Here's the job: one half of the dark curtain that hangs round a turtle's head and turns with a small servo. To the animal it has to look solid, so under 0.1 % of the light may pass, and every gram turns and rides on the shell.

Datum: the screen's upright axis and the underside of its rim's ledge. Below the ledge the rim has a band 6.2 mm high with an outer radius of 154.6 mm. The band is free from 12.1° off the slit's middle, where a lintel ends, to 122°. An upright 5.5 mm wide starts at 11.5° and carries the end by the slit. The ledge's outer radius is 155 mm. The floor is 169 mm below the datum and the eyes are 98 mm below. End at least 20 mm below the eyes and 35 mm above the floor. The animal may brush against the lower edge. Twenty a year.

Opacity first. ABS film with 2 % carbon black holds 5.3 g/m² of pigment at 0.25 mm; at an assumed 3 m²/g the exponent is 15.8, far darker than 0.1 %. Half that gauge would be dark enough too, but the film hangs some 120 mm free below the band, and half the thickness has an eighth of the stiffness. One wall weighs about 10 g.

It is a plain rectangle, laser-cut, 127.1 mm high, so it ends 29 mm below the eyes and 42 mm above the floor. It spans 109.9° at 155 mm radius. Its top butts against the ledge and its end against the lintel, so nothing has to be measured when it is taped on. The tape has 0.13 mm of room between film and band.

I curve it hot over a drum, so that it doesn't pull at the tape to get straight again. The two lower corners are rounded to 4 mm for the animal's sake.

The model, in FreeCAD:

```python
"""Screen wall."""

import math
import FreeCAD as App
import Part
from FreeCAD import Vector

SCREEN_R, SCREEN_H = 155, 128
SECTOR, SLIT = 244, 23  # degrees
LID_T = 0.125
WALL_T = 0.25
WALL_CORNER = 4  # the lower corners are rounded, so as not to scratch the animal
RIM_LEDGE = 0.8
SLIT_POST_T = 1.6
WALL_START = SLIT / 2 + math.degrees(SLIT_POST_T / SCREEN_R)
WALL_ANGLE, WALL_H = SECTOR / 2 - WALL_START, SCREEN_H - LID_T - RIM_LEDGE

profile = Part.Face(Part.makePolygon([
    Vector(SCREEN_R - WALL_T, 0, -WALL_H),
    Vector(SCREEN_R, 0, -WALL_H),
    Vector(SCREEN_R, 0, 0),
    Vector(SCREEN_R - WALL_T, 0, 0),
    Vector(SCREEN_R - WALL_T, 0, -WALL_H),
]))
wall = profile.revolve(Vector(0, 0, 0), Vector(0, 0, 1), WALL_ANGLE)
corners = [
    e for e in wall.Edges
    if isinstance(e.Curve, Part.Line) and abs(e.CenterOfMass.z + WALL_H) < 0.01
]
wall = wall.makeFillet(WALL_CORNER, corners)

result = wall
Part.show(result)
```
